The right front wheel's steering knuckle is also the inner half of its gear case. Origin: kingpin axis at the drive joint's centre; x outboard, y forward, z up.

- Axle fork: inner faces at z ±20.3, arms 5 thick, 5.2 holes. Its stop pads, z -4 to 0, meet a face at x -2, 11.5 to 17 mm from the axis, at 43° of steer.
- Drive joint: bearing 12 x 18 x 4 centred on x 0.
- Wheel axle at z -12.8: bearing 5 x 11 from x 8.5 to 12.5.
- Gears, 9.4 and 19.4 across, start at x 17. The cover joins at x 20; round the wheel axle, 14 mm out, screws at ±50, ±100 and ±150° from vertical, dowels at ±75°.
- Steering balls at y 29: flanges at z 0.5 and 7.5, M3 screw.

Loads: 155 N across the steering arm, 110 N up at the tyre, x 31. Five a year.

Kingpins, drive joint and gears crowd into some 40 mm, so a single sintered PA12 body is the natural choice at five a year. Printing leaves stock where accuracy counts; the joint face, dowel holes and bearing seats are then machined.

Two posts reach z ±20, 0.3 mm short of the fork at each end, and take the kingpin screws. The tyre's 110 N at 31 mm is a moment of 3.4 N m; over bushes about 46 mm apart that is some 75 N each.

The joint's bearing enters from inboard against a shoulder, and two screws with wide washers keep it there. That way the joint can be put together before it goes in.

The steering arm fills the 7 mm between the ball flanges. Near its root it is about 10 mm wide, and 155 N on a 19 mm lever gives about 24 MPa.

Ears at x -2 meet the fork's pads at 43°, so that hard steering knocks end in nylon faces and not in the drive joint.

The part in CadQuery (millimetres):

```python
"""Right knuckle."""

from math import acos, atan2, cos, hypot, pi, radians, sin
import cadquery as cq

PILOT = {2.2: 1.7, 2.9: 2.3}
X = cq.Vector(1, 0, 0)
Z = cq.Vector(0, 0, 1)
SIDES = (1, -1)
PIN_D = 2
BREAK = 0.3
# gears: module, teeth, shift, backlash
PORTAL_PINION, PORTAL_GEAR = (0.8, 9, 0.35, 0.02), (0.8, 23, -0.35, 0.08)


def centres(a, b):
    return a[0] * (a[1] + b[1]) / 2


SHAFT_BEARING = (5, 11, 4)
CUP_BEARING = (12, 18, 4)
BOND_GAP = 0.05
DOWEL_DEPTH = 4.5
DOWEL_BOSS = (5.6, 6)
DROP = centres(PORTAL_PINION, PORTAL_GEAR)
TEETH_FROM = 17
PORTAL_SPLIT = 20
INNER_SEAT = 8.5
CASE_WALL, CHAMBER_LOW, CHAMBER_TOP = 2.5, 10.3, 5.3
PORTAL_CIRCLE = 14
# screws: at, way, d, length
PORTAL_SCREWS = [((PORTAL_SPLIT + 4, s * PORTAL_CIRCLE * sin(radians(a)), PORTAL_CIRCLE * cos(radians(a)) - DROP), -X, 2.2, 9.5) for a in (50, 100, 150) for s in SIDES]
PORTAL_DOWELS = [(s * PORTAL_CIRCLE * sin(radians(75)), PORTAL_CIRCLE * cos(radians(75)) - DROP) for s in SIDES]
KEEPER_R, KEEPER_WASHER = 12.4, (3.2, 9, 0.8)
KEEPER_SCREWS = [((-CUP_BEARING[2] / 2 - KEEPER_WASHER[2], KEEPER_R * sin(radians(a)), KEEPER_R * cos(radians(a))), X, 2.9, 6.5) for a in (45, 225)]
KNUCKLE_HALF = 20
BUSH_L = 5.6
KINGPIN_SCREWS = [((0, 0, s * (KNUCKLE_HALF + BUSH_L)), Z * -s, 2.9, 13) for s in SIDES]
ARM_L, ARM_LOW, ARM_T, ARM_HOLE = 29, 0.5, 7, 3.1
STOP_REACH, STOP_Z = (11.5, 17), (-4, 0)  # where the ears of a knuckle meet the pads of its fork


def belt_line(circles):
    """Where a belt round circles (u, v, r), listed anticlockwise, meets each, lies midway on it, and leaves it."""
    normals = [atan2(b[1] - a[1], b[0] - a[0]) - acos((a[2] - b[2]) / hypot(b[0] - a[0], b[1] - a[1])) for a, b in zip(circles, [*circles[1:], circles[0]])]
    turns = [(on, on + (off - on) % (2 * pi) / 2, off) for on, off in zip([normals[-1], *normals], normals)]
    return [[(u + r * cos(t), v + r * sin(t)) for t in angles] for (u, v, r), angles in zip(circles, turns)]


def belt(workplane, *circles):
    arcs = belt_line(circles)
    outline = workplane.moveTo(*arcs[-1][2])
    for on, middle, off in arcs:
        outline = outline.lineTo(*on).threePointArc(middle, off)
    return outline.close()


def across_x(x):
    """A workplane at x, with coordinates (y, z)."""
    return cq.Workplane("YZ", origin=(x, 0, 0))


def across_z(z):
    return cq.Workplane("XY", origin=(0, 0, z))


def bore(d, start, end, at=(0, 0)):
    """A cylinder along x, centred on at (y, z)."""
    return across_x(start).center(*at).circle(d / 2).extrude(end - start)


def pilot(at, way, d, length):
    return cq.Workplane(cq.Plane(at, None, way)).circle(PILOT[d] / 2).extrude(length + 1)


def seat(d, mouth, floor, at=(0, 0), gap=BOND_GAP):
    """A bearing's seat along x, with a lead-in at its mouth."""
    r = (d + gap) / 2
    lead = BREAK if floor > mouth else -BREAK
    return (
        cq.Workplane("XY", origin=(0, *at))
        .polyline([(mouth, 0), (mouth, r + BREAK), (mouth + lead, r), (floor, r), (floor, 0)])
        .close()
        .revolve(360, (0, 0, 0), (1, 0, 0))
    )


def portal_outline(x, grow):
    return belt(across_x(x), (0, -DROP, CHAMBER_LOW + grow), (0, 0, CHAMBER_TOP + grow))


face = -CUP_BEARING[2] / 2
back = INNER_SEAT - 2
case = bore(23, face, back)
for at, way, d, length in KEEPER_SCREWS:
    case = case.union(bore(6.4, face, back, at[1:]))
for s in SIDES:
    case = case.union(belt(across_z(s * 10.5), (0, 0, 3.8), (3.8, 0, 3)).extrude(s * (KNUCKLE_HALF - 10.5)))
case = case.union(belt(across_z(ARM_LOW), (0, -ARM_L, 4.5), (2.2, -10, 5.2)).extrude(ARM_T))

# the ears that meet the stops
reach = STOP_REACH[1]
case = case.union(
    across_z(STOP_Z[0])
    .polyline([(face, -reach), (face + 3, -reach), (back, -10), (back, 10), (face + 3, reach), (face, reach)])
    .close()
    .extrude(ARM_LOW + 1 - STOP_Z[0])
)

# The inner half of a portal's case, with the stub axle's inner seat.
case = case.union(belt(across_x(back), (0, -DROP, 8.2), (0, 0, 8.6)).extrude(TEETH_FROM - 3 - back))
case = case.union(portal_outline(TEETH_FROM - 3, CASE_WALL).extrude(PORTAL_SPLIT - TEETH_FROM + 3))
for at, way, d, length in PORTAL_SCREWS:
    case = case.union(bore(5.2, PORTAL_SPLIT - 8, PORTAL_SPLIT, at[1:]))
for at in PORTAL_DOWELS:
    case = case.union(bore(DOWEL_BOSS[0], PORTAL_SPLIT - DOWEL_BOSS[1], PORTAL_SPLIT, at))
    case = case.cut(seat(PIN_D, PORTAL_SPLIT, PORTAL_SPLIT - DOWEL_DEPTH, at, gap=0))
case = case.cut(portal_outline(TEETH_FROM - 0.5, 0).extrude(PORTAL_SPLIT - TEETH_FROM + 0.5))
case = case.cut(seat(SHAFT_BEARING[1], TEETH_FROM - 0.5, INNER_SEAT, (0, -DROP)))
case = case.cut(bore(8.6, INNER_SEAT - 0.5, INNER_SEAT, (0, -DROP)))

case = case.cut(seat(CUP_BEARING[1], face, -face))
case = case.cut(bore(CUP_BEARING[1] + 0.6, face - 3, face))
case = case.cut(bore(15.4, -face, 3.6))
case = case.cut(bore(13.6, 0, 6.4))
case = case.cut(bore(10.2, 0, TEETH_FROM))
case = case.cut(across_z(-5).center(0, -ARM_L).circle(ARM_HOLE / 2).extrude(15))
for screw in PORTAL_SCREWS + KEEPER_SCREWS + KINGPIN_SCREWS:
    case = case.cut(pilot(*screw))

result = case.mirror("XZ")
```
